This is the backbone of a guardrail post clamped to a concrete slab, outdoors; 4,000 are needed a year. Heights count from its foot, which is level with the slab's top. A 6.35 mm thick cap closes its top and must end at 1,118 mm. On the slab side it carries a jaw plate at its foot, two cross tubes, 34.9 mm square, centred at 304 and 361 mm, and two plank brackets with ledges at 505 and 950 mm. A slider 28.6 mm square runs inside, its top at 757 mm when shut and 307 mm when open, with a 30 mm long drive nut across it whose ends must be guided against twist. A greased screw runs down the middle and must be reachable for greasing from outside. Wind bends the post towards or away from the slab with up to 423 N m.

The drive nut settles the bore: it needs a little over 30 mm. Welded S355 square tube of 34.9 mm with 2 mm walls gives 30.9 mm, which guides the nut's ends and leaves the slider 2.35 mm of play for the zinc layer. The seam must be flush inside.

Bending gives 423,000 / 2,560 = 165 MPa, under half of yield. The tube is sawn to 1,111.65 mm, so that the cap's top comes to 1,118.

The 8 mm grease hole is drilled 600 mm up, in the middle of a wall that faces along the railing. That is the neutral line for this bending, so the hole costs hardly any strength. The slider's top passes below it once the jaws are about 160 mm open. The post is galvanized after the frame is welded, and its open foot lets the zinc run out.

The part in FreeCAD (millimetres):

```python
"""Post."""

import FreeCAD as App
import Part
from FreeCAD import Vector

INCH = 25.4
TUBE_R = 4                  # outside corners of all tubes
TUBE = 1.375 * INCH
POST_H = 1118
POST_WALL = 2
CAP_T = INCH / 4            # bears the screw's pull, 2.7 kN from 100 N on the crank
POST_L = POST_H - CAP_T
GREASE_HOLE = 8             # in the +Y wall, which faces along the railing; it lays the screw bare once the jaws are 161 open
GREASE_H = 600


def rounded_bar(size, radius, length):
    bar = Part.makeBox(size, size, length, Vector(-size / 2, -size / 2, 0))
    upright = [e for e in bar.Edges if e.BoundBox.ZLength > length / 2]
    return bar.makeFillet(radius, upright)


def square_tube(size, wall, length):
    bore = rounded_bar(size - 2 * wall, TUBE_R - wall, length)
    return rounded_bar(size, TUBE_R, length).cut(bore)


grease_hole = Part.makeCylinder(
    GREASE_HOLE / 2, TUBE, Vector(0, 0, GREASE_H), Vector(0, 1, 0)
)
post = square_tube(TUBE, POST_WALL, POST_L).cut(grease_hole)

result = post
Part.show(result)
```
